A prosthetic hand has a soft silicone liner that the wearer's stump slides into. We need the piece that keeps the liner's closed end in the rigid frame when the stump is pulled out. Take the inside face of the liner's end as datum. The liner is 1.5 mm thick there and has a 7 mm hole. Behind it, 1.6 mm from the datum and on the same axis, is the face of an M3 threaded insert, 4 mm across and flush with the frame round it. The stump presses on the other side, through a self-adhesive gel pad 18 mm across and 2 mm thick that will be stuck on your piece. Nothing hard may stand up into that pad, and the piece may rise no more than 1.5 mm from the datum. Pull: 100 N at worst. It lives in sweat. 200 a year.

The piece has to hold soft silicone without crushing it and stay flat towards the stump. I make it a flanged disc, turned from aluminium 7075-T6 and anodised against sweat.

The flange is 18 mm across, to match the pad, and 1.2 mm thick. Between the 7 mm hole and its chamfered rim it bears on about 200 mm² of liner, so 100 N gives 0.5 MPa.

A 7 mm spigot, 1.6 mm long, passes through the liner and lands on the insert. Round the 3.4 mm screw hole the 4 mm insert offers a ring 0.3 mm wide; the rest of the spigot lies on the frame. The screw then clamps metal on metal, and the 1.5 mm liner keeps 0.1 mm of freedom.

The screw is a countersunk M3. Its 6.8 mm countersink is 1.7 mm deep, more than the flange is thick; the spigot supplies the missing depth, so the head ends flush under the pad. The rims of the flange have 0.3 mm chamfers, so they do not cut the silicone.

The part in CadQuery (millimetres):

```python
"""Liner anchor. Holds the liner's end in the frame; its spigot bears on the insert."""

import cadquery as cq

LEAD_IN = 0.3  # chamfer of the flange's rims
M2, M25, M3 = 2, 2.5, 3
CLEARANCE = {M2: 2.2, M25: 2.9, M3: 3.4}  # ISO 273
COUNTERSINK = {M2: 4.5, M3: 6.8}  # ISO 10642
LINER_WALL = 1.5
BED_ROWS = [  # beds the liner and cups its end; the mouth is 180 mm round, the filled liner 179
    (-0.5, -31.6, 35, -24, 19.3, 2.35, 0),
    (6, -32.4, 35, -24.1, 19.4, 2.35, 0),
    (14, -32.6, 35, -24.2, 19.4, 2.35, 0),
    (22, -32.6, 34.9, -24.2, 18.2, 2.35, 0),
    (41.1, -31.2, 33.7, -24.2, 14.7, 2.35, 0)]
LINER_ROWS = [  # the liner's outside; its room within is 146 mm round at the cuff and 64 x 40 at the heel of the hand
    (0, -27, 29, -21.1, 19, 2.2, 0),
    (6, -29.8, 31.5, -22.7, 19.1, 2.3, 0),
    (14, -32.1, 34.3, -23.9, 19.2, 2.35, 0),
    (22, -32.4, 34.7, -24, 18, 2.35, 0),
    (41, -31, 33.5, -24, 14.5, 2.35, 0)]
LINER_END = LINER_ROWS[-1][0]
ANCHOR = cq.Location((LINER_END - LINER_WALL, 1, -4.5), (0, -90, 0))  # on the inside of the liner's end; Z points to the wrist
ANCHOR_D = 18
ANCHOR_THICK = 1.2
ANCHOR_SPIGOT = 7
ANCHOR_REACH = BED_ROWS[-1][0] - ANCHOR.toTuple()[0][0]

anchor = (
    cq.Workplane("XY")
    .circle(ANCHOR_D / 2)
    .extrude(ANCHOR_THICK)
    .edges("%CIRCLE")
    .chamfer(LEAD_IN)
    .faces("<Z")
    .workplane()
    .circle(ANCHOR_SPIGOT / 2)
    .extrude(ANCHOR_REACH)
    .faces(">Z")
    .workplane()
    .cskHole(CLEARANCE[M3], COUNTERSINK[M3], 90)
)

result = anchor
```
